Design the cushion under a drone's battery pack. The pack has a soft case, 74 × 180 mm with edges rounded to 5 mm, and weighs 1.93 kg. Straps pull it down onto a flat tray, and it must neither slide nor chafe in flight or in a 3 g landing.

Two of the tray's screws have their heads under the pack. The heads are 5.7 mm across and 1.7 mm high. Measured from the pack's centre, x across it and y along it, they stand at (23, −28) and (−25, 55). The case must never touch them.

A second pack lies beside the first, and its screw heads are the mirror image of these. One part should serve both packs; 200 are needed each year.

A soft case over hard screw heads calls for something thick and yielding, so this is 5 mm foam, cut from sheet. At 3 g the pack presses with 57 N. Its two straps, drawn to say 50 N each, pull down on both sides and add 200 N. The case's flat underside bears on about 10,800 mm², so the foam sees 0.024 MPa. Soft upholstery foam would be crushed down to the heads, so the sheet must be closed-cell sponge rubber that takes at least 0.035 MPa to squeeze by a quarter. It then gives less than 1.3 mm, and the case rides 2 mm above the 1.7 mm heads.

The pad measures 70 × 176 mm, 2 mm inside the pack's outline all round. The case's edges are rounded there anyway, and the straps run down the sides without catching foam. Two 8 mm holes clear the screw heads by more than 1 mm, so the foam lies flat on the tray.

Plain foam has no top or bottom. Turned over, the same piece puts its holes over the mirrored heads of the other pack.

CAD program (CadQuery, mm):

```python
"""Battery pad."""

from math import cos, radians, sin
import cadquery as cq

ARMS = 6
POST_R = 96
PAD_T = 5
PACK, PACK_X, PACK_Y = (74, 180, 65), 73, 28


def polar(r, angle):
    return r * cos(radians(angle)), r * sin(radians(angle))


def circle_of(r, count, start=0):
    return [polar(r, start + 360 * k / count) for k in range(count)]


POSTS = circle_of(POST_R, ARMS)

result = (
    cq.Workplane("XY")
    .rect(PACK[0] - 4, PACK[1] - 4)
    .extrude(PAD_T)
    .edges("|Z")
    .fillet(3)
    .faces(">Z")
    .workplane(origin=(0, 0, 0))
    .pushPoints([(x - PACK_X, y - PACK_Y) for x, y in POSTS[:2]])  # round the tray's screw heads
    .hole(2 * 4)
)
```
